Cylinder rod for a log grapple, 150 a year. It links a piston to an eye that pushes the jaw.

Measured from the piston's back face:
- The piston is 35 mm long with a 26 mm bore. Its back face has a recess 54 mm wide and 8 mm deep.
- Behind it the cylinder base leaves a pocket 46 mm in diameter and 25 mm deep for whatever secures the piston.
- No oil may pass between piston and rod.
- The gland's seals and guide suit a 40 mm rod. They slide over it for the 153 mm stroke.
- The eye's flat face lies at 260 mm, square to the rod.

Loads are 126 kN pushing and 94 kN pulling. Fully out, the cylinder measures 517 mm between its pins. The exposed length meets rain, grit and knocks from branches.

Pull decides the thin end, push the slender length.

The piston sits on a 25.95 mm seat against the shoulder of the 39.95 mm rod. An M24 × 2 thread behind it takes a nut, partly sunk in the piston's recess. The rod ends 23 mm behind the piston, inside the 25 mm pocket. At the thread's 21 mm relief, 94 kN gives 272 MPa, which calls for 42CrMo4 rather than plain steel. A groove in the seat holds an O-ring against leakage through the bore.

For buckling, even with the whole 517 mm taken as 40 mm rod, π²EI / L² is about 970 kN against 126.

The eye end tapers over 12 mm from the full diameter to 10 mm. The weld can then fill the whole section, not just a ring round the edge. The steel needs preheat for it.

The rod is turned, induction hardened clear of the weld, ground, and hard chromed against grit and rust. A chamfer at the shoulder lets the gland's seals slide on uncut.

CAD program (FreeCAD, mm):

```python
"""Rod. From the piston's back face: thread toward -z, seat and chromed length toward +z."""

import FreeCAD as App
import Part
from FreeCAD import Vector

ROD_D = 40
ROD_PLAY = 0.05
CLOSED_L = 364
ROD_EYE_FLAT = 34
ROD_TIP_D = 10
ROD_BEVEL = 12
BASE_END = 70
PISTON_L = 35
PISTON_SEAT = 26
PISTON_THREAD = 24
PISTON_THREAD_L = 31
NUT_RECESS = 8
SEAT_GROOVE, ROD_RELIEF = (22.8, 21, 23.8), (21, 4)


def grooved(diameter, grooves):
    """Corners (r, z) along a round face with grooves (diameter, from, to)."""
    return [p for d, a, b in grooves for p in ((diameter / 2, a), (d / 2, a), (d / 2, b), (diameter / 2, b))]


def turned(profile):
    """A solid about z from its corners (r, z)."""
    points = [Vector(x, 0, z) for x, z in profile]
    face = Part.Face(Part.makePolygon(points + points[:1]))
    return face.revolve(Vector(0, 0, 0), Vector(0, 0, 1), 360)


ROD_L = CLOSED_L - ROD_EYE_FLAT - BASE_END
ROD_END = NUT_RECESS - PISTON_THREAD_L

r, seat, thread, (relief, width) = (ROD_D - ROD_PLAY) / 2, (PISTON_SEAT - ROD_PLAY) / 2, PISTON_THREAD / 2, ROD_RELIEF
neck = NUT_RECESS + width

result = turned([(0, ROD_END), (thread - 1.5, ROD_END), (thread, ROD_END + 1.5), (thread, NUT_RECESS), (relief / 2, NUT_RECESS),
               (relief / 2, neck), (seat - 0.5, neck), (seat, neck + 1.5), *grooved(2 * seat, [SEAT_GROOVE]), (seat, PISTON_L), (r - 1.5, PISTON_L), (r, PISTON_L + 4),
               (r, ROD_L - ROD_BEVEL), (ROD_TIP_D / 2, ROD_L), (0, ROD_L)])
Part.show(result)
```
